Each end of a plastics shredder's cutting chamber needs a renewable wear surface round two shafts 168 mm apart, in pieces that come off upward or downward while the rotors stay in; a machine takes four, which makes 480 a year. Measured from the bulkhead, a piece rests on a spacer 15 mm thick, the nearest cutter face passes at 25.75 mm, and a flinger 132 mm across reaches out to 13.25 mm; rings of 120 mm turn in the openings, and the gap round them must hold back chips of polypropylene and polyethylene. From the midpoint between the shafts, M8 threads lie 85 mm above and below, at 0 and 172 mm to each side; the side walls stand at 195 mm, and the hopper closes the chamber 120 mm up.

The rotors stay in, so the surface is divided at shaft height. Each half has two half-round cut-outs, open toward the split, and slides over the rings. It is symmetrical from side to side, and the same piece serves above and below at both ends.

The cut-outs are 123 mm across, which leaves 1.5 mm round the rings. A width of 387 mm leaves the same at the side walls, and a height of 119 mm stops 0.5 mm short of the split and of the hopper.

Between flinger and cutter there is 25.75 - 13.25 = 12.5 mm. A plate of 8 mm slides through with 1.75 mm behind it and 2.75 mm in front.

Wear steel of 450 HB is laser cut to a flat outline. It is hard to tap, so the plate has only three countersunk through holes. They let the screw heads lie 0.5 mm below the surface, where strips cannot catch on them.

The part in build123d (millimetres):

```python
"""Liner, drawn as an upper one: the origin is midway between the shafts, and z = 0 is its back, 15 mm from the bulkhead."""

from build123d import *

REAR, FRONT = 1, -1  # the sides, along x
SIDES = (REAR, FRONT)
UPPER_H = 120
INNER_Y = 195
LINER_T = 8
LINER_THREAD = 8
LINER_SCREWS = [(-172, 85), (0, 85), (172, 85)]
LINER_SINK = 0.5
LINER_GAP, LINER_INSET = 1.5, 0.5  # round the dirt rings and at the walls; and short of the split and the top
CENTRES = 168
SHAFT_Y = CENTRES / 2
SPACER_D = 120
CLEARANCE = {4: 4.5, 5: 5.5, 6: 6.6, 8: 9, 10: 11, 12: 13.5, 16: 17.5}
COUNTERSUNK = {8: (17.92, 5), 16: (33.6, 10)}


def plate(x0, x1, y0, y1, thickness, holes=()):
    """A rectangle standing on z = 0, with through holes (x, y, diameter)."""
    with BuildPart() as part:
        with BuildSketch():
            with Locations((x0, y0)):
                Rectangle(x1 - x0, y1 - y0, align=Align.MIN)
            for x, y, diameter in holes:
                with Locations((x, y)):
                    Circle(diameter / 2, mode=Mode.SUBTRACT)
        extrude(amount=thickness)
    return part.part


SHAFT_PLACES = [(side * SHAFT_Y, 0) for side in SIDES]

wide = INNER_Y - LINER_GAP
with BuildPart() as part:
    add(plate(-wide, wide, LINER_INSET, UPPER_H - LINER_INSET, LINER_T, [(x, y, SPACER_D + 2 * LINER_GAP) for x, y in SHAFT_PLACES]))
    with Locations(*[(x, y, LINER_T) for x, y in LINER_SCREWS]):
        CounterSinkHole(CLEARANCE[LINER_THREAD] / 2, COUNTERSUNK[LINER_THREAD][0] / 2 + LINER_SINK, counter_sink_angle=90)

result = part.part
```
